A motor inside a robot's hollow beam is fitted and replaced through a window in the beam's flat back wall, and the window needs a removable lid. Measured from the beam's left end and its centre height, the window runs from 0 to 75 mm and 31 mm up and down, in a 5 mm aluminium wall 105 mm high; a column stands against the beam's end, and the motor's back lies 26.5 mm inside the wall's outer face. The lid keeps fingers and dropped screws out, may be pushed with 50 N, and is needed 300 times a year.

The wall is flat and the motor is well clear, so a flat plate is enough. I cut it by laser from 2 mm 5052-H32, then tumble and anodise it.

It measures 84 x 82 mm. That laps the window by 10 mm above, below and at the closed end. At the open end it stops 1 mm short of the column, so it can be lifted off with the column in place.

Four M3 screws hold it, 68 mm apart along the beam and 72 mm apart in height. Their centres are 5 mm above and below the window, which leaves metal for threads in the 5 mm wall.

A 50 N push in the middle gives 50 x 72 / 4 over 84 x 2² / 6, about 16 MPa. Thicker sheet would gain nothing.

CAD program (CadQuery, mm):

```python
"""Beam hatch. x = 0 is the motor's shaft, 30 mm from the beam's left end, and x runs toward that end.
y = 0 is the beam's centre height. z = 0 is the wall's outer face, and -z points out of the beam."""

import cadquery as cq

CLEARANCE = {3: 3.4}
BASE_HALF = 295
HATCH_T, HATCH_END, HATCH_HALF = 2, -55, 41  # over the X motor
HATCH_SCREWS = [(x, y) for x in (-48, 20) for y in (-36, 36)]
X_MOTOR_X = -265


def make_beam_hatch():
    length = X_MOTOR_X + BASE_HALF - 1 - HATCH_END
    return (
        cq.Workplane("XY", origin=(HATCH_END + length / 2, 0, 0))
        .box(length, 2 * HATCH_HALF, HATCH_T, centered=(True, True, False))
        .translate((0, 0, -HATCH_T))
        .edges("|Z")
        .fillet(3)
        .faces(">Z")
        .workplane(origin=(0, 0, 0))
        .pushPoints(HATCH_SCREWS)
        .hole(CLEARANCE[3])
    )


result = make_beam_hatch()
```
